- Joins the lift joint to the knee in one leg of a desktop puppet; both joints are potentiometers whose shafts this link must grip.
- Datum: lift axis along y at x = 0, knee axis parallel at x = 40. The neighbouring links lie centred on y = −11.
- Both shafts: 6 mm, coming from −y and ending at y = 11, with a flat from y = −1 onward, 4.5 mm across. The lift's flat faces −x; the knee's faces 45° between −x and +z.
- Hip link's face: y = −7.5. Blade's face at the knee: y = −7.1.
- The blade carries a stop: radius 4.8 to 7.2 about the knee, 50° wide, reaching y = −5, pointing to +x when the leg is straight.
- The knee must stop at 130° each way.
- Load: 10 N at the foot, 48 mm from the knee.
- The leg should stay light, since only sensor drag holds it.
- Indoors; 20 a year.

Two parallel shafts have to be held at set angles, and the blade has to fold past. I print a club-shaped link in PLA: about 7 mm thick at the hip, where it should be slim, and 13 near the knee.

A 9.5 mm boss at each end runs out to y = 8. That puts 9 mm of each flat inside its D bore, and the shaft ends stand 3 mm proud. Each bore stops on the shoulder of the flat, so pushing the link home sets both zero and position. Two ribs should bite 0.04 mm into the shaft; I draw them set back 0.1 mm because printed bores close by up to that much a side. In a bore that closes by less than 0.06 mm they don't touch, so a dab of hot-melt where each shaft end leaves its boss keeps the link on.

Around the knee the link is cut flat at y = −4.7, which clears the blade's stop by 0.3 mm. My own dog stands where that cut stops, 50° wide, pointing to −x and reaching y = −6.8. Two 50° dogs leave 260°, or 130° each way. A 10 N finger at 48 mm puts 80 N on them at 6 mm radius. The overlap is 2.4 × 1.8 mm, so 18.5 MPa, against about 50 for PLA.

The part in CadQuery (millimetres):

```python
"""Middle link C."""

import math
import cadquery as cq

MIDDLE_LENGTH = 40
MIDDLE_OFFSET = 11  # the middle link lies beside hip and tip link, toward the nearer end of the body
KNEE_BEND = 130  # to each side of the straight leg, 10 short of the sensor's own stops
POT_HEIGHT = 5.5
SHAFT_D = 6
SHAFT_END = 30
OVER_FLAT, FLAT_LENGTH = 4.5, 12  # the flat faces the pins at the middle of the travel
SEAT_Y = 2.5
LEAD_IN = 0.4
SHAFT_BORE, RIB_R, RIB_CRUSH, RIB_ANGLE = 6.3, 0.8, 0.04, 60  # D bore for a 6 mm flatted shaft; two ribs press it onto its flat
BORE_ALLOWANCE = 0.1  # flat and ribs stand back by the most that a printed bore closes on each side
DOG_RADII, DOG_BAND, DOG_PLAY = (4.8, 7.2), (4.2, 6), 0.3
MIDDLE_ROWS = [(-1, 0, 0, 6, 0, 3.6), (10, 0, 0, 6.4, 0, 4.7), (20, 0.3, 0, 7.4, 0, 5.8), (30, 0.5, 0, 8.1, 0, 6.4), (MIDDLE_LENGTH, 0.3, 0, 7.4, 0, 5.8)]
MIDDLE_HEEL = 6
MIDDLE_NOSE = 6.5
LINK_BOSS_D, LINK_BOSS_Y = 9.5, 8
LONG_BOSS_Y = 12
KNEE_POT_ANGLE = 45  # between the knee sensor and its blade


def cos(degrees):
    return math.cos(math.radians(degrees))


def sin(degrees):
    return math.sin(math.radians(degrees))


def even(rows, count):
    """Rows at even steps, on curves that pass through the given ones and don't overshoot them."""
    steps = [math.hypot(b[0] - a[0], b[1] - a[1], b[3] - a[3]) for a, b in zip(rows, rows[1:])]
    rates = [[(v - u) / h for u, v in zip(a, b)] for a, b, h in zip(rows, rows[1:], steps)]
    slopes = [rates[0], *([2 * p * q / (p + q) if p * q > 0 else 0 for p, q in zip(a, b)] for a, b in zip(rates, rates[1:])), rates[-1]]
    out = []
    for i in range(count):
        s, k = i * sum(steps) / (count - 1), 0
        while k < len(steps) - 1 and s > steps[k]:
            s, k = s - steps[k], k + 1
        t, h = s / steps[k], steps[k]
        out.append([(1 + 2 * t) * (1 - t) ** 2 * a + t * (1 - t) ** 2 * h * p + t * t * (3 - 2 * t) * b + t * t * (t - 1) * h * q
                    for a, b, p, q in zip(rows[k], rows[k + 1], slopes[k], slopes[k + 1])])
    return out


def round_end(row, depth, blunt=1):
    """Rows that close a link over depth beyond a row; blunt under 1 keeps its thickness longer."""
    x, z, heading, height, y, thickness = row
    return [(x + depth * sin(a), z, heading, height * cos(a), y, thickness * cos(a) ** blunt) for a in (20, 40, 55, 70, 82)]


def link_body(rows, fullness):
    """A smooth solid through oval sections; fullness 2 is an ellipse, 3 is nearly flat-sided."""
    oval = [[math.copysign(abs(v) ** (2 / fullness), v) if abs(v) > 1e-9 else 0 for v in (cos(a), sin(a))] for a in range(0, 360, 30)]
    sections = []
    for x, z, heading, height, y, thickness in even(rows, 24):
        plane = cq.Plane(origin=(x, y, z), xDir=(-sin(heading), 0, cos(heading)), normal=(cos(heading), 0, sin(heading)))
        points = [(height * a, thickness * b) for a, b in oval]
        sections.append(cq.Workplane(plane).spline(points, periodic=True, makeWire=True).val())
    return cq.Workplane(obj=cq.Solid.makeLoft(sections))


FLAT_X, FLAT_Z = SHAFT_D / 2 - OVER_FLAT, SHAFT_END - FLAT_LENGTH  # a shaft's flat, and the shoulder under it


def shaft_bore(place, mouth, end):
    """D bore for the shaft at the place, from a lead-in at mouth to end along it. The flat clocks the link, and stops on the shaft's shoulder."""
    rib_tip = SHAFT_D / 2 - RIB_CRUSH + BORE_ALLOWANCE
    ribs = cq.Workplane("XY").polarArray(rib_tip + RIB_R, -RIB_ANGLE, 2 * RIB_ANGLE, 2).circle(RIB_R).extrude(end)
    flat = (
        cq.Workplane("XY", origin=(FLAT_X - BORE_ALLOWANCE - SHAFT_D, 0, FLAT_Z))
        .box(SHAFT_D, 2 * SHAFT_D, end, centered=(False, True, False))
    )
    lead_in = cq.Solid.makeCone(SHAFT_BORE / 2 + 2 * LEAD_IN, SHAFT_BORE / 2 - LEAD_IN, 2.4, cq.Vector(0, 0, mouth - 1.2))
    tool = cq.Workplane("XY").circle(SHAFT_BORE / 2).extrude(end).cut(ribs).cut(flat).union(lead_in)
    return tool.val().moved(place)


def knee_profile(y, radius, middle):
    """Outline about the knee's axis between the dog's two sides; its outer arc passes through the angle middle."""
    inner, start, end = DOG_RADII[0], 90 + KNEE_BEND / 2, 270 - KNEE_BEND / 2
    return (
        cq.Workplane("XZ", origin=(MIDDLE_LENGTH, y, 0))
        .moveTo(radius * cos(start), radius * sin(start))
        .threePointArc((radius * cos(middle), radius * sin(middle)), (radius * cos(end), radius * sin(end)))
        .lineTo(inner * cos(end), inner * sin(end))
        .threePointArc((-inner, 0), (inner * cos(start), inner * sin(start)))
        .close()
    )


club = link_body([*round_end(MIDDLE_ROWS[0], -MIDDLE_HEEL, 0.6)[::-1], *MIDDLE_ROWS, *round_end(MIDDLE_ROWS[-1], MIDDLE_NOSE, 0.6)], 2.3)
knee_face, middle = MIDDLE_OFFSET - DOG_BAND[1] - DOG_PLAY, POT_HEIGHT + SEAT_Y + MIDDLE_OFFSET  # middle: the link's plane, along a shaft

# a flat over which the blade's dog passes
blade_room = knee_profile(-knee_face, DOG_RADII[1] + DOG_PLAY, 0).extrude(MIDDLE_OFFSET)
dog = knee_profile(0, DOG_RADII[1], 180).extrude(MIDDLE_OFFSET - DOG_BAND[0])

bosses = (
    cq.Workplane("XZ")
    .pushPoints([(0, 0), (MIDDLE_LENGTH, 0)])
    .circle(LINK_BOSS_D / 2)
    .extrude(-LINK_BOSS_Y)
    .faces(">Y")
    .edges()
    .chamfer(LEAD_IN)
)

link = club.cut(blade_room).union(dog).union(bosses)

for x, angle, face in ((0, 0, MIDDLE_ROWS[0][-1]), (MIDDLE_LENGTH, KNEE_POT_ANGLE, knee_face)):
    place = cq.Location(cq.Plane(origin=(x, -middle, 0), xDir=(cos(angle), 0, -sin(angle)), normal=(0, 1, 0)))
    link = link.cut(shaft_bore(place, middle - face, middle + 2 * LONG_BOSS_Y))

result = link
```
